Inside a battery cell, current from two cores must be gathered and passed up to one aluminium pole, 504 A continuously. From the pole's axis, with x pointing to the cell's near end: the pole's flange, 28 mm across, lies on top of this part, which can be reached from below. Two bundles of aluminium foil lie underneath, from x = -44 to 6 and from 14.3 mm outward to 32.3 mm on each side of the axis. Electrolyte is poured through a 3.6 mm hole above x = -33.5, y = 0, and its path must stay open. Plastic supports limit the room to x = -47 to 16.5 and y = ±33. Production is 1,000,000 a year.

Foil and pole are both aluminium, so I blank this part from 2 mm aluminium 1050-H14 strip, which welds to each and conducts well.

It is a flat fork, 60 mm long and 62 mm wide. Two wings, 24 mm wide each, start over the foil bundles, and a full-width pad continues over them and under the pole. The slot between the wings is 14 mm wide and 18 mm deep. It leaves 7 mm round the axis of the filling hole, so the liquid falls straight past.

Foil lies along 50 mm, and 30 mm of it is on the inner side of the flange. About 60% of the current therefore crosses the full width there: 302 A on 124 mm², or 2.4 A/mm². The wings carry 35% on 96 mm², or 1.8 A/mm².

The outline corners are rounded to 3 mm for the punch and to spare nearby film. The plate has no bends, so it lies flat for the laser weld to the pole and the ultrasonic welds to the foil.

The model, in OpenSCAD:

```openscad
// Positive connector.

$fn = 96;

POLE_X = 61.5;
LINK_IN = 17;
LINK_OUT = 77;
LINK_D = 62;
LINK_R = 3;
FORK_X = 35;  // leaves the way from the fill hole free
FORK_W = 14;
PLUS_LINK_T = 2;

// A fork about its pole: a pad under the pole and a wing over each core.
module link_outline() {
    half = [
        [LINK_OUT, LINK_D / 2],
        [LINK_IN, LINK_D / 2],
        [LINK_IN, FORK_W / 2],
        [FORK_X, FORK_W / 2]
    ];
    translate([-POLE_X, 0])
        polygon(concat(
            half,
            [for (i = [len(half) - 1 : -1 : 0]) [half[i][0], -half[i][1]]]
        ));
}

thickness = PLUS_LINK_T;

// Inner and outer corners are all rounded to LINK_R.
linear_extrude(height = thickness)
    offset(r = LINK_R)
        offset(r = -2 * LINK_R)
            offset(delta = LINK_R)
                link_outline();
```
